- Holds a gearmotor and a wheel's bearings on a rocking cross beam. One on each side of the robot: 6,000 a year.
- Datum: wheel axis and gearmotor face; z outward, mm.
- Gearmotor: 42 square, 25 pilot 2 long, four M4 threads on a 35 square, 8 mm shaft.
- Wheel shaft: 12 mm, in two 6001 bearings (28 x 8) that start at z = 21, with 5 between them. Wheel centre at z = 49.
- The wheel's inner side has a pocket 42 across, from z = 37 to 47.
- Beam: flat face 28 ahead of the axis, 30 high, ending at z = 24. Screw holes for M5 at (height, z) = (10, 6.5) and (-10, 17.5); dowel holes for 4 mm at (-10, 6.5) and (10, 17.5). The other side's holes have heights reversed.
- Rubber stop with M4 stud: 38 behind the axis, seated 11.5 above it, z = 12.
- Wheel load 70 N, 200 N in knocks; torque up to 3 N m.

The wheel overhangs its bearings, so I carry them as far into the wheel as the pocket allows. A 36 mm nose ends at z = 46, with 1 mm left in front and 3 mm round it. The outer bearing then sits 11 mm from the wheel's centre, and a 200 N knock loads it with 200 x 24/13 = 370 N.

Milling from 6061-T6 lets one set-up bore a single 28 mm seat for both bearings, with a circlip groove. The pilot's bore is 25.3 mm: the gearmotor centres itself by its shaft, not by two fits that could fight.

A knock also twists the beam joint with 200 N x 37 mm. Two dowels 23 mm apart can take that at about 325 N each. The outline is symmetric about the axle and the tail is tapped from both sides, so the same part turned over fits the other wheel.

The model, in OpenSCAD:

```openscad
// Drive bracket.

$fn = 96;
eps = 0.01;

PLATE_Z = 61;
PLATE_T = 3;
CLEAR_M4 = 4.5;  // ISO 273, medium
LEAD_IN = 0.5;
TYRE_D = 76;
AXLE_Z = TYRE_D / 2;
MOTOR_FRAME = 42;
PILOT_D = 25;
DRIVE_BOLTS = 35;
BRACKET_W = 44;
BRACKET_H = MOTOR_FRAME;
BRACKET_T = 24;
NOSE_D = 36;
NOSE_END = 46;
SEAT_START = 21;
PILOT_BORE = PILOT_D + 0.3;  // the gearmotor centres itself by its shaft in the wheel shaft's socket before its screws are tightened
BRACKET_SCREWS = [[10, 6.5], [-10, 17.5]];  // in its front face: above the axle, and outward from the gearmotor
BRACKET_DOWELS = [for (p = BRACKET_SCREWS) [-p[0], p[1]]];
DOWEL_D = 4;
DOWEL_L = 8;
TAP_DEPTH = 11;  // blind holes: thread depth unless another is given,
TAP_ROOM = 3;    // and drilled room beyond the thread
BEARING_D = 28;
BEARING_W = 8;
SPACER_L = 5;
CIRCLIP_D = 29.4;
CIRCLIP_SLOT = 1.3;
CIRCLIP_START = SEAT_START + 2 * BEARING_W + SPACER_L + 0.2;
STOP_H = 10;
BEAM_Y = 28;
BEAM_H = 30;
BEAM_TAP_DEPTH = 13;
GROOVE_DEPTH = 1.5;
// rubber stops: place along the robot from the wheel axis, and room under its chassis plate; the second of each is the one on this bracket's tail
BOGIE_STOP_YS = [120, -38];
BOGIE_STOP_GAPS = [2.5, 1.5];
BOGIE_STOP_ZS = [for (gap = BOGIE_STOP_GAPS) PLATE_Z - gap - STOP_H];
TAIL_END = BOGIE_STOP_YS[1] - 8;
TAIL_H = 2 * (BOGIE_STOP_ZS[1] - AXLE_Z);
TAIL_BLEND_R = 8.5;

// A blind tapped hole down from z = 0, with the drilled room under it.
module blind_tap(d, pitch, depth = TAP_DEPTH) {
    r = (d - pitch) / 2;
    floor_z = -depth - TAP_ROOM;
    rotate_extrude()
        polygon([[0, eps], [d / 2, eps], [d / 2, -depth], [r, -depth], [r, floor_z], [0, floor_z - r * tan(31)]]);
}

// The drive bracket along its axle: the face for the bogie's beam toward +x, the tail for a stop toward -x.
module bracket_outline() {
    offset(r = -TAIL_BLEND_R) offset(delta = TAIL_BLEND_R) {
        polygon([
            [BEAM_Y, BEAM_H / 2], [BRACKET_W / 2, BRACKET_H / 2], [-BRACKET_W / 2, BRACKET_H / 2],
            [-BRACKET_W / 2, -BRACKET_H / 2], [BRACKET_W / 2, -BRACKET_H / 2], [BEAM_Y, -BEAM_H / 2]
        ]);
        hull() {
            for (side = [-1, 1])
                translate([TAIL_END + LEAD_IN, side * (TAIL_H / 2 - LEAD_IN)])
                    circle(LEAD_IN);
            translate([-BRACKET_W / 2, -TAIL_H / 2])
                square([BRACKET_W / 2, TAIL_H]);
        }
    }
}

module nose() {
    cylinder(d = NOSE_D, h = NOSE_END - LEAD_IN);
    translate([0, 0, NOSE_END - LEAD_IN])
        cylinder(r1 = NOSE_D / 2, r2 = NOSE_D / 2 - LEAD_IN, h = LEAD_IN);
}

module bore() {
    translate([0, 0, -eps])
        cylinder(d = PILOT_BORE, h = NOSE_END + 2 * eps);
    translate([0, 0, -eps])
        cylinder(r1 = PILOT_BORE / 2 + LEAD_IN + eps, r2 = PILOT_BORE / 2, h = LEAD_IN + eps);
    translate([0, 0, SEAT_START])  // one seat for both bearings
        cylinder(d = BEARING_D, h = NOSE_END - SEAT_START + eps);
    translate([0, 0, NOSE_END - LEAD_IN])
        cylinder(r1 = BEARING_D / 2, r2 = BEARING_D / 2 + LEAD_IN + eps, h = LEAD_IN + eps);
    translate([0, 0, CIRCLIP_START])
        cylinder(d = CIRCLIP_D, h = CIRCLIP_SLOT);
}

difference() {
    union() {
        linear_extrude(BRACKET_T) bracket_outline();
        nose();
    }
    bore();
    for (x = [-1, 1], y = [-1, 1])
        translate([x * DRIVE_BOLTS / 2, y * DRIVE_BOLTS / 2, -eps])
            cylinder(d = CLEAR_M4, h = BRACKET_T + 2 * eps);
    for (p = BRACKET_SCREWS)
        translate([BEAM_Y, p[0], p[1]]) rotate([0, 90, 0])
            blind_tap(5, 0.8, BEAM_TAP_DEPTH - GROOVE_DEPTH);
    dowel_depth = DOWEL_L - PLATE_T + 1;
    for (p = BRACKET_DOWELS)
        translate([BEAM_Y - dowel_depth, p[0], p[1]]) rotate([0, 90, 0])
            cylinder(d = DOWEL_D, h = dowel_depth + eps);
    translate([BOGIE_STOP_YS[1], 0, BRACKET_T / 2]) rotate([90, 0, 0])  // M4 from both sides
        cylinder(r = 2, h = TAIL_H + 2 * eps, center = true);
}
```
